The charging handle of a breaker lies in a slot of the front panel, and people can't get a finger behind its top. Give them room, and close the way to the mechanism. Datum: x from the outer face of a steel frame plate, y back from the panel's face, z up from the floor.

- Handle: top at z = 293, back at y = 19. A finger needs at least 17 behind it.
- Slot: x = 3.5 to 28.5, top at z = 317. Its back is open behind y = 22.5, and the panel's own wall closes the side from x = 28.4 outward.
- The frame plate ends at z = 277. Two screw heads of 9.5 diameter stand on it at (28, 271) and (52, 271) in y, z.
- The panel comes off straight forward, over the handle, for service.
- Gaps under 1 mm. Flame-retardant. 25,000 a year.

If this pocket were part of the panel, it would sit behind the handle and the panel couldn't come off forward. So it is a piece of its own and stays on the frame.

It is a flat base, 2.5 thick, just above the frame plate's edge, with a floor, a back and a roof standing out from it to x = 27.9. The front is open to the hand, and the panel's wall closes the last side with a gap of 0.5. The inside reaches back to y = 38, which leaves 19 behind the handle, and from z = 279 to 317, level with the slot's top.

A floor that started behind the panel, at y = 22.7, would leave 3.7 open behind the handle's back, down to the mechanism, where under 1 is asked. So the floor has a tongue that reaches forward through the panel's open back to y = 19.7, from x = 4.5 to 27.5. With its draft it stands 0.7 to 0.9 off the handle's back. The panel's back is open from x = 4 to 28, which leaves 0.5 at each end of the tongue.

Two M4 screws hold it. The first goes through a lug that reaches down over the plate between the two screw heads. The lug is 13.6 wide in the 14.5 between them, but that doesn't keep the cup from turning. With this lug alone, if its screw's grip slipped, the cup would tip back by 9° before the lug met the rear head, and a gap of 8 would open at the slot's top. So the base runs on above the rear head to a second lug, with a second M4 screw into the frame plate at (64, 269) in y, z. I ask the plate's designer for the M4 thread there.

Both holes are 4.2, only 0.2 wider than the screws. Over the 24 between them, that lets the cup tip by 0.5° if both screws slip. Its roof, 48 above the screws, then moves back by 0.4, and the gap at the slot's top grows from 0.4 to 0.8 at its widest. Holes of 4.5 would let it grow to 1.4.

I mould it in PC-ABS V0, tough enough for knocks. All walls draft away from the base, so a plain two-part tool does it. The tongue lies wholly in front of the base, so the base's half of the tool can reach its near end.

The part in build123d (millimetres):

```python
"""Finger cup."""

from functools import cache
from math import atan2, cos, degrees, radians, sin, tan
from build123d import *

def span(middle, size):
    return (middle - size / 2, middle + size / 2)


def polar(centre, radius, angle):
    return (centre[0] + radius * cos(radians(angle)), centre[1] + radius * sin(radians(angle)))


def heading(p, q):
    return degrees(atan2(q[1] - p[1], q[0] - p[0]))


O = (0, 0)
PLATE = 3
BEND = 3
DRAFT = 0.5
PLAY = 0.2
FRAME_X = (-49, -17, 41)
SLOT_X = (47.5, 72.5)
SLOT_TOP = 317
SLOT_DEPTH = 20
CUP_Y, CUP_Z, CUP_WALL = (SLOT_DEPTH + 2.5 + PLAY, 40.5), (276.5, SLOT_TOP + 2.5), 2.5  # the finger cup behind the slot's top
CUP_SCREWS = [(40, 269), (64, 269)]
CUP_TONGUE = 19.7  # y of its front, close behind the handle
CUT = Mode.SUBTRACT
AXES = {"x": (1, 0, 0), "y": (0, 1, 0), "z": (0, 0, 1)}


def point(axis, at, along):
    return {"x": (along, *at), "y": (at[0], along, at[1]), "z": (*at, along)}[axis]


def toward(axis, at, start, end):
    """A plane at start whose normal looks toward end."""
    return Plane(point(axis, at, start), x_dir=AXES["y" if axis == "x" else "x"], z_dir=Vector(AXES[axis]) * (end - start))


def rounds(axis, places, d, start, end, mode=Mode.ADD, draft=0):
    """Bosses or holes of diameter d at start; draft narrows them toward end."""
    length, foot = abs(end - start), (Align.CENTER, Align.CENTER, Align.MIN)
    with Locations([toward(axis, at, start, end).location for at in places]):
        if draft:
            Cone(d / 2, d / 2 - length * tan(radians(draft)), length, align=foot, mode=mode)
        else:
            Cylinder(d / 2, length, align=foot, mode=mode)


def holes(axis, places, d, start, end, draft=0):
    rounds(axis, places, d, start, end, CUT, draft)


def prism(sketch, axis, start, end, mode=Mode.ADD):
    plane = {"x": Plane.YZ, "y": Plane.XZ, "z": Plane.XY}[axis]
    extrude(Pos(point(axis, O, start)) * (plane * sketch), end - start, dir=AXES[axis], mode=mode)


def tapered(sketch, axis, start, end, mode=Mode.ADD):
    """A prism that narrows toward end by the draft."""
    with BuildPart(mode=Mode.PRIVATE) as pad:
        extrude(sketch, abs(end - start), taper=DRAFT)
        if (end > start) == (axis == "y"):
            mirror(about=Plane.XZ, mode=Mode.REPLACE)
    with Locations(toward(axis, O, start, end).location):
        add(pad.part, mode=mode)


def outline(*corners):
    """A polygon of corners (u, v), or (u, v, radius) where they are rounded."""
    if sum(p[0] * q[1] - q[0] * p[1] for p, q in zip(corners, corners[1:] + corners[:1])) < 0:
        corners = corners[::-1]
    with BuildSketch(mode=Mode.PRIVATE) as sketch:
        Polygon(*[c[:2] for c in corners], align=None)
        for corner in corners:
            if corner[2:]:
                fillet(sketch.vertices().sort_by_distance((*corner[:2], 0))[0], corner[2])
    return sketch.sketch


def folded(path, t=PLATE, radius=BEND):
    """The section of a sheet that lies to the left of path, with bends of that inside radius."""
    ways = [heading(p, q) for p, q in zip(path, path[1:])]
    near, far = [path[0]], [polar(path[0], t, ways[0] + 90)]
    for p, before, after in zip(path[1:], ways, ways[1:]):
        turn = (after - before + 180) % 360 - 180
        near.append((*p, radius + t * (turn > 0)))
        far.append((*polar(p, t / cos(radians(turn / 2)), before + turn / 2 + 90), radius + t * (turn < 0)))
    return outline(*near, path[-1], polar(path[-1], t, ways[-1] + 90), *far[::-1])


@cache
def make_finger_cup():
    """Deepens the slot's top, so that a finger hooks behind the handle. It stays on the frame, and the fascia comes off straight over the handle.
    Here x runs from the breaker's middle, and the frame plate's outer face is at x = 44."""
    face, (front, rear), (low, high), ((first, z), (second, _)) = FRAME_X[2] + PLATE, CUP_Y, CUP_Z, CUP_SCREWS
    (near, far), (start, end) = span(first, 13.6), span(second, 13.6)  # one lug lies between the heads of two of the frame's screws, the other behind them
    foot, top = z - 6, low + 10
    with BuildPart() as cup:
        prism(outline(
            (front, low), (near, low, 1), (near, foot, 3), (far, foot, 3), (far, low, 1), (start, low, 1), (start, foot, 3), (end, foot, 3),
            (end, top, 3), (far, top, 3), (far, high, 6), (front, high)), "x", face, face + CUP_WALL)
        tapered(folded([(CUP_TONGUE, low), (rear, low), (rear, high), (front, high)], CUP_WALL, 1.5), "x", face + CUP_WALL, SLOT_X[1] - 0.6)
        for ends in ((face, SLOT_X[0] + 1), (SLOT_X[1] - 1, SLOT_X[1])):  # the floor's tongue passes through the panel's open back
            prism(outline((CUP_TONGUE - 1, low - 1), (front, low - 1), (front, low + CUP_WALL + 1), (CUP_TONGUE - 1, low + CUP_WALL + 1)), "x", *ends, CUT)
        holes("x", CUP_SCREWS, 4 + PLAY, face, face + CUP_WALL)  # close to the screws, so that the cup can hardly tip
    return cup.part


result = make_finger_cup()
```
